Design the last piece of a diffusion pump's backing pipe, onto which the user pushes a vacuum hose or a quick coupling for 3/4 inch tube (19.05 mm).

The reducer before it has a socket 19.25 mm in bore and 8 mm deep, with a 16 mm passage behind. Measured from the socket's mouth, the user needs at least 45 mm of plain round tube.

The joint to the reducer is permanent and helium-tight. Pressure inside is about 0.1 mbar, outside 1 bar. The coupling seals with a rubber ring on the tube's outside, which must not be cut when it is pushed on. Traces of silicone oil pass through. Quantity: 200 a year.

The coupling fixes the outside at 19.05 mm, which leaves bore, length and edges to choose. A 16 mm bore continues the reducer's passage without a step and leaves a wall of 1.5 mm, ample for 1 bar.

The piece is 304L tube, sawn to 60 mm. Of that, 8 mm sits in the reducer's socket with 0.1 mm of play all round and is welded there. The other 52 mm is plain tube for the hose and its clip, or for the coupling.

The outer edges are chamfered 0.5 mm so the coupling's rubber ring rides up instead of being cut. The bore's edges are broken 0.3 mm. Both ends are alike, so the welder can put either one in the socket.

CAD program (OpenSCAD, mm):

```openscad
// Backing end.

$fn = 96;

EDGE = 0.5;
BORE_EDGE = 0.3;
END_D = 19.05;
END_BORE = 16;
END_L = 60;

// Tube with chamfered rims, outside and in the bore
module ring(d, hole, length, edge, bore_edge) {
    rotate_extrude()
        polygon([
            [hole / 2 + bore_edge, 0],
            [d / 2 - edge, 0],
            [d / 2, edge],
            [d / 2, length - edge],
            [d / 2 - edge, length],
            [hole / 2 + bore_edge, length],
            [hole / 2, length - bore_edge],
            [hole / 2, bore_edge]
        ]);
}

ring(END_D, END_BORE, END_L, EDGE, BORE_EDGE);
```
